- A nylon gripper body is screwed to a robot wrist's horn. This part keeps the screws from sinking into the nylon, and helps to turn the body.
- Datum: horn face, z = 0; mm.
- Horn: four M3 threads on a 14 circle.
- Nylon: 1.8 thick between horn and this part. The body's pocket will follow this part's outline, up to 25 x 25.
- Just above, at z 4.5, is the back of a servo; nothing may touch it.
- Twist: 4.4 N m at most. Bending: 1.4 N m.
- 200 a year, and no press tools.

There are 2.7 mm between nylon and servo, and the screw heads must fit in them too. A 2.5 mm plate with countersunk M3 screws uses that height and leaves 0.2 mm free. The heads are nearly 1.9 mm deep, so little is left under them, and steel is the safe choice.

The outline is a 21 mm square with 2 mm corners. A round plate would rely on friction alone; the square also pushes on the sides of its pocket. If friction gave nothing, 4,400 / (4 x 5.7) = 190 N would press on half of each side, 8.5 x 2.5 mm: 9 MPa on average, and twice that near the corners. Nylon bears that for short peaks.

It is laser-cut from S355 sheet, drilled, countersunk and blackened against rust.

The model, in build123d:

```python
"""Flange plate. Clamps the gripper's nylon floor on the wrist's horn, and keys it by its square. Here z = 0 is the plate's underside, 1.8 above the horn face."""

import math
from collections import namedtuple
from build123d import *

X, Y, Z = Vector(1, 0, 0), Vector(0, 1, 0), Vector(0, 0, 1)
CLEAR = {2: 2.4, 3: 3.4, 4: 4.5, 6: 6.6}
COUNTERSINK = {3: 6.8, 4: 9}
STEEL_SHEET = 2.5
SIDE_SOCKET = -23.5
Servo = namedtuple("Servo", "length nose thick high horn_d horn_h circle count screw across rows side_rows socket_y sockets seam", defaults=[0])
SMALL_SERVO = Servo(46, 12.5, 28, 34, 20, 3, 14, 4, 2, 9, (9, -9, -28), (-2, -16), SIDE_SOCKET, ("tail", "side"), 23)
FLANGE_PLATE = 21


def aimed(at, z, y=None):
    """A place whose z points one way, and whose y another."""
    return Location(Plane(at, x_dir=y.cross(z), z_dir=z) if y else Plane(at, z_dir=z))


def outline(corners):
    """A sketch through corners (u, v) or (u, v, radius)."""
    points, turns = [Vector(*c[:2]) for c in corners], []
    for k, (p, c) in enumerate(zip(points, corners)):
        a, b = (points[k - 1] - p).normalized(), (points[(k + 1) % len(points)] - p).normalized()
        r, half = (c[2] if len(c) > 2 else 0), math.acos(max(-1, min(1, a.dot(b)))) / 2
        turns.append((p + a * r / math.tan(half), p + (a + b).normalized() * (r / math.sin(half) - r), p + b * r / math.tan(half)) if r else (p,))
    with BuildSketch() as sketch:
        with BuildLine():
            for turn, following in zip(turns, turns[1:] + turns[:1]):
                if len(turn) > 1:
                    ThreePointArc(*turn)
                if (following[0] - turn[-1]).length > 1e-6:
                    Line(turn[-1], following[0])
        make_face()
    return sketch.sketch


def oblong(u, v, r=0):
    return outline([(u[0], v[0], r), (u[1], v[0], r), (u[1], v[1], r), (u[0], v[1], r)])


def span(size, middle=0):
    return middle - size / 2, middle + size / 2


def polar(r, angle):
    return r * math.cos(math.radians(angle)), r * math.sin(math.radians(angle))


def bolt_circle(d, count):
    return [polar(d / 2, (k + 0.5) * 360 / count) for k in range(count)]


def pad(way, sketch, between, rim=0, mode=Mode.ADD):
    """Extrudes a sketch along X (drawn in y, z), Y (x, z) or Z (x, y); rim rounds both ends."""
    plane = Plane.YZ if way is X else Plane.XZ if way is Y else Plane.XY
    with BuildPart(mode=Mode.PRIVATE) as feature:
        extrude(Pos(way * between[0]) * plane.location * sketch, between[1] - between[0], dir=way)
        if rim:
            ends = feature.edges().group_by(Axis((0, 0, 0), way))
            fillet(ends[0] + ends[-1], rim)
    add(feature.part, mode=mode)


def block(x, y, z, r=0, rim=0, mode=Mode.ADD):
    pad(Z, oblong(x, y, r), z, rim, mode)


def drill(points, way, d, depth, counterbore=None, countersink=0, point=False):
    """Holes from points on a face; counterbore is (diameter, depth), point leaves the drill's cone."""
    mouth = [(counterbore[0] / 2, 0), (counterbore[0] / 2, counterbore[1]), (d / 2, counterbore[1])] if counterbore else [(d / 2, 0)]
    mouth = [(countersink / 2, 0), (d / 2, (countersink - d) / 2)] if countersink else mouth
    tool = Solid.revolve((Plane.XZ * outline([(0, 0), *mouth, (d / 2, depth), (0, depth + 0.3 * d * point)])).face(), 360, Axis.Z)
    add([aimed(p, way) * tool for p in points], mode=Mode.SUBTRACT)


def level(points, z):
    return [(x, y, z) for x, y in points]


def horn_holes(servo):
    return bolt_circle(servo.circle, servo.count)


with BuildPart() as plate:
    block(span(FLANGE_PLATE), span(FLANGE_PLATE), (0, STEEL_SHEET), 2)
    drill(level(horn_holes(SMALL_SERVO), STEEL_SHEET), -Z, CLEAR[3], STEEL_SHEET, countersink=COUNTERSINK[3])

result = plate.part
```
